A 5.4 kg baking pan stands on six of these, so we need 600,000 a year. They stop it sliding on a wet or oily worktop.

Take the worktop as datum. Each hard plastic foot ends at z 3 in a ring 22 mm across, with a socket 14 mm wide at the mouth that narrows by 1.5° a side. In the shallowest sockets a screw head, 6.6 mm across, comes down to z 9.1.

A pad carries up to 100 N. It has to stay in when the pan is dragged, yet come out by hand for repair, since the screws are behind it. The feet get warm, and cleaning is with hot water and detergent.

Silicone grips a worktop and stands warmth, oil and detergent. It also lets the pad hold itself, without glue.

The stem is 14 mm across with a bead of 14.8 mm. Where the bead sits, the socket has narrowed to about 13.9 mm, so it is squeezed by 0.9 mm. The stem is hollow, so its wall can give way as it goes in and the pad can be pulled out again. It ends at z 8, below the screw head.

The shoulder fills the 3 mm under the foot and takes the weight. It is 21.6 mm across, just inside the foot's edge. A 2.5 mm radius at the bottom keeps the pad from catching when the pan is dragged, and leaves about 210 mm² on the worktop: 100 N gives 0.5 MPa.

Pads are compression moulded, parted at the shoulder.

The model, in CadQuery:

```python
"""Foot pad. A bead on its hollow stem squeezes into the foot's socket, 0.9 oversize"""

import cadquery as cq

FOOT_D = 22
SOCKET_D = 14
PAD_H = 3
PAD_STEM = 5

stem, top = SOCKET_D / 2, PAD_H + PAD_STEM
pad = (
    cq.Workplane("XZ")
    .polyline([
        (0, 0), (FOOT_D / 2 - 0.5, 0), (FOOT_D / 2 - 0.2, PAD_H), (stem, PAD_H),
        (stem, PAD_H + 1.5), (stem + 0.4, PAD_H + 2), (stem + 0.4, PAD_H + 3), (stem - 0.6, top),
        (stem - 2.5, top), (stem - 2.7, PAD_H), (0, PAD_H),
    ])
    .close()
    .revolve(360, (0, 0), (0, 1))
)
pad = pad.edges("%CIRCLE").edges(cq.selectors.RadiusNthSelector(0)).fillet(1)
pad = pad.faces("<Z").edges().fillet(2.5)

result = pad
```
